This wheel turns the brake camshaft and is itself moved by a worm. Heights run along the camshaft from the plane of the worm's axis.

- Camshaft: 1.625 in, 37 splines, 24/48 pitch.
- Worm: axis 40 mm from the camshaft's; single start, left-handed, lead 8.64 mm, pitch diameter 25, crests 29.9, root 21.2, flanks 30°.
- Housing: iron pocket, 62 mm bore from the floor at -18.1 up to +16.5, wider above. A cover's underside lies at +20.8 near the wall.
- Rubber seals, 43.6 to 48 mm in diameter, press on both ends; their free lips reach to -17.2 and +17.2.

Proof torque is 2,825 N m, an ordinary stop 610 N m. Nothing but the pocket supports the wheel sideways. Grease reaches the pocket and must get to the splines. Our hobber cuts straight teeth only; other gaps are cut singly. 60,000 a year.

The worm leaves a pitch radius of 40 - 12.5 = 27.5 mm, and its lead then gives 20 teeth. At 2,825 N m they carry 103 kN, so the teeth wrap the worm: the throat is hollowed to 11 mm about its axis, 0.4 mm clear of its root. Such gaps can't be hobbed here, so they are gashed one by one, with 1 mm root radii.

The gaps stop short of both ends. That leaves two full rims of 61.92 mm, which run in the pocket as the bearing and close the tooth ends. The gaps run out at about +15.3 and the bore ends at +16.5, so it holds only 1.2 mm of the upper rim; the tooth tips outside the throat, ground with the rims to the same 61.92 mm, bear too.

Case-hardening steel 16MnCr5 gives hard flanks on a tough core. The ring is forged, turned, broached right through, hardened, and ground on the rims and tooth tips.

The upper end has a 48.6 mm recess for the seal, while the rim round it rises to +20.6, just under the cover. Two 1.5 mm grease holes sit 11 mm above the middle, where about 6 mm of metal lies under the gap; in the middle plane there is only 3.55 mm.

CAD program (FreeCAD, mm):

```python
"""Gear."""

import FreeCAD as App
import Part
from FreeCAD import Vector
from math import cos, degrees, radians, sin

WORM_Y = 40
POCKET_D = 62
PLAY = 0.08
GEAR_TEETH = 20
GEAR_D, GEAR_HALF, GEAR_TOP, THROAT_R, GEAR_ROOT_R = POCKET_D - PLAY, 18, 20.6, 11, 24.4
GAP_R, GAP_ROOT, GAP_FILLET, GAP_SKEW = 16, 2.2, 1, 2.4  # the flanks wrap the worm, and are set off up and down to follow its lead
FLANK_FOOT, FLANK_R, FLANK_FROM, FLANK_TO = (24.8, 0.85), 11.5, 22, 62  # a flank is an arc, between two slopes
GROOVE_W, GREASE_D, GREASE_Z, GREASE_ANGLES = 2, 1.5, 11, (0, 180)  # the holes lie where the gaps run out and the rim is thick
SPLINE_TEETH, SPLINE_MAJOR, SPLINE_MINOR, SPLINE_HALF = 37, 41.5, 38.2, 16  # camshaft 1.625 in, 24/48 pitch
LIP_D, LIP_FILLET = 48, 0.8

ORIGIN, X, Y, Z = Vector(0, 0, 0), Vector(1, 0, 0), Vector(0, 1, 0), Vector(0, 0, 1)


def polar(r, angle):
    return Vector(r * cos(radians(angle)), r * sin(radians(angle)), 0)


def spline_hole(teeth, minor, major, wide, narrow):
    """The corners of a broached spline, whose gaps are wide at the minor diameter and narrow at the major."""
    flank = [(minor / 2, degrees(wide / minor)), (major / 2, degrees(narrow / major))]
    return [polar(r, k * 360 / teeth + a) for k in range(teeth) for r, a in [(r, -a) for r, a in flank] + flank[::-1]]


CAM_SPLINE = spline_hole(SPLINE_TEETH, SPLINE_MINOR, SPLINE_MAJOR, 2.35, 0.5)


def flank(slope):
    """Where a flank of the gear has this slope: the centre of its curve round the worm, outward and across the gap."""
    return Vector(*FLANK_FOOT, 0) + Vector(GAP_R, 0, 0) + polar(FLANK_R, slope - 90) - polar(FLANK_R, FLANK_FROM - 90)


r, bore, mouth, recess = GEAR_D / 2, SPLINE_MINOR / 2 - 0.1, SPLINE_MAJOR / 2 + 0.1, LIP_D / 2 + 0.3
inside = [(mouth + 0.4, GEAR_HALF), (mouth, GEAR_HALF - 0.4), (mouth, SPLINE_HALF), (bore, SPLINE_HALF - 1), (bore, GROOVE_W / 2), (mouth, GROOVE_W / 2)]
outside = [(r - 0.5, -GEAR_HALF), (r, 0.5 - GEAR_HALF), (r, GEAR_TOP - 0.5), (r - 0.5, GEAR_TOP), (recess, GEAR_TOP)]

# one rounded section, carried along the floor of the gap
skew = Vector(0, GAP_SKEW, 0)
stations = [
    polar(GAP_R, 240) - skew,
    polar(GAP_R, 210) - skew,
    Vector(-GAP_R, -GAP_SKEW, 0),
    Vector(-GAP_R, GAP_SKEW, 0),
    polar(GAP_R, 150) + skew,
    polar(GAP_R, 120) + skew,
]
stations = [Vector(GEAR_ROOT_R + GAP_R + p.x, 0, p.y) for p in stations]
floor = Part.Wire([
    Part.Arc(*stations[:3]).toShape(),
    Part.makeLine(stations[2], stations[3]),
    Part.Arc(*stations[3:]).toShape(),
])
foot = stations[0]
near, far, half = GAP_FILLET, GAP_R - GAP_FILLET, GAP_ROOT / 2 - GAP_FILLET
corners = [foot + Vector(x, y, 0) for x, y in [(near, -half), (far, -half), (far, half), (near, half)]]
core = Part.Face(Part.makePolygon(corners + corners[:1]))
section = core.makeOffset2D(GAP_FILLET).Wires[0]
sweep = Part.BRepOffsetAPI.MakePipeShell(floor)
sweep.setTrihedronMode(foot, Z)  # the section stays level
sweep.add(section)
sweep.build()
sweep.makeSolid()
root = sweep.shape()

circles = [
    Part.Wire(Part.makeCircle(GAP_R, flank(slope) - Vector(0, 0, GAP_SKEW), Y))
    for slope in range(FLANK_FROM, FLANK_TO + 1, 10)
]
side = Part.makeLoft(circles, True, False, False, 8)
gap = root.fuse(side).fuse(side.rotated(ORIGIN, X, 180))

points = inside + [(x, -z) for x, z in inside[::-1]] + outside
points = [(recess - LIP_FILLET, GEAR_HALF)] + points + [(recess, GEAR_HALF + LIP_FILLET)]
outline = Part.makePolygon([Vector(x, 0, z) for x, z in points])
middle = polar(LIP_FILLET, -45)
fillet = Part.Arc(
    Vector(recess, 0, GEAR_HALF + LIP_FILLET),
    Vector(recess - LIP_FILLET + middle.x, 0, GEAR_HALF + LIP_FILLET + middle.y),
    Vector(recess - LIP_FILLET, 0, GEAR_HALF),
).toShape()
profile = Part.Face(Part.Wire(outline.Edges + [fillet]))
gear = profile.revolve(ORIGIN, Z, 360)
gear = gear.cut(Part.makeTorus(WORM_Y, THROAT_R))
for k in range(GEAR_TEETH):
    gear = gear.cut(gap.rotated(ORIGIN, Z, k * 360 / GEAR_TEETH))
spline = [p - Vector(0, 0, GEAR_HALF) for p in CAM_SPLINE]
gear = gear.cut(Part.Face(Part.makePolygon(spline + spline[:1])).extrude(Vector(0, 0, 2 * GEAR_HALF)))
grease = Part.makeCylinder(GREASE_D / 2, GEAR_D, Vector(0, 0, GREASE_Z), X)
for angle in GREASE_ANGLES:
    gear = gear.cut(grease.rotated(ORIGIN, Z, angle))  # feed the splines

result = gear
Part.show(result)
```
